Design the bearing between a gripper's swinging steel jaw and its fixed pivot pin.

- Datum: middle of the jaw's thickness, on the pivot axis.
- Jaw: 4 mm thick, hole 5.5 H6; the bearing turns with it.
- Pin: hardened dowel, 3 mm, fixed in two anodised aluminium posts.
- Posts: inner faces 8.275 mm apart, each within 0.01 mm. The steel jaw must not touch them.
- End play: about 0.07 mm, never zero.
- Beside each post a plastic prop, 1.3 mm thick, ends 2.95 mm below the axis. It must stay clear.
- Drive link: a steel fork astride the jaw, its prongs starting 2.1 mm from the middle of the jaw's thickness. With the jaw open they come within 3.68 mm of the axis. They must stay clear too.
- Motion: 24.5° to and fro, up to four cycles a second, greased once for 10 million cycles.
- Load at rest: 1.6 N m tilting the jaw on the pin.
- 8,000 a year.

A short, slow swing under a high standing load suits a plain bearing, and phosphor bronze runs well on a hardened dowel with grease. It is turned from bar, with press fit, collar and bore in one chucking so that they are concentric.

It is 8.205 mm long, post to post less 0.07 mm. With each end held within 0.015 mm, the play stays between 0.02 and 0.12 mm.

The bore is 3.015 mm at both ends and relieved to 3.3 mm over the middle 4 mm. The relief holds grease and lies just where the jaw squeezes the bush. The two lands, 1.8 mm long and 5.8 mm apart, take the tilting moment: 276 N each, about 51 MPa. Pressing still narrows their inner ends by a few microns, and a 3 m6 dowel leaves them as little as 0.007 mm, so a mandrel sizes them to 3.015 mm once the bush is in the jaw.

The press diameter is 5.525 mm. A 6.8 mm collar, 0.5 mm thick, stops against the jaw and clears the link's prongs by 0.28 mm. Beyond it the ends are 5.4 mm across, which clears the props by 0.25 mm.

The part in CadQuery (millimetres):

```python
"""Pivot bush."""

import cadquery as cq

LEAD_IN = 0.3
COAT = 0.025  # hard anodising: each face grows by half of it, so that a bore or gap closes by the whole
POST_Y0 = 4.15
PIN_D = 3
BUSH_D, BUSH_TIGHT, BUSH_END_D = 5.5, 0.025, 5.4  # 5.5 H6/s7
BUSH_BORE, POCKET_D = PIN_D + 0.015, 3.3  # the middle is relieved, and holds grease
BUSH_COLLAR_D, BUSH_COLLAR_T = 6.8, 0.5
END_PLAY = 0.07
BUSH_L = 2 * POST_Y0 - COAT - END_PLAY
JAW_T = 4


def turned(*corners):
    """A turned shape from its section's (diameter, z) corners, revolved about Z."""
    return cq.Workplane("XZ").polyline([(d / 2, z) for d, z in corners]).close().revolve(360, (0, 0), (0, 1))


end, face, collar = BUSH_L / 2, JAW_T / 2, JAW_T / 2 + BUSH_COLLAR_T
tight, nose, mouth = BUSH_D + BUSH_TIGHT, BUSH_END_D - 2 * LEAD_IN, BUSH_BORE + 2 * LEAD_IN
result = turned(
    (mouth, -end), (nose, -end), (BUSH_END_D, LEAD_IN - end), (BUSH_END_D, -face - LEAD_IN), (tight, -face),
    (tight, face), (BUSH_COLLAR_D, face), (BUSH_COLLAR_D, collar), (BUSH_END_D, collar), (BUSH_END_D, end - LEAD_IN),
    (nose, end), (mouth, end), (BUSH_BORE, end - LEAD_IN), (BUSH_BORE, face), (POCKET_D, face),
    (POCKET_D, -face), (BUSH_BORE, -face), (BUSH_BORE, LEAD_IN - end))
```
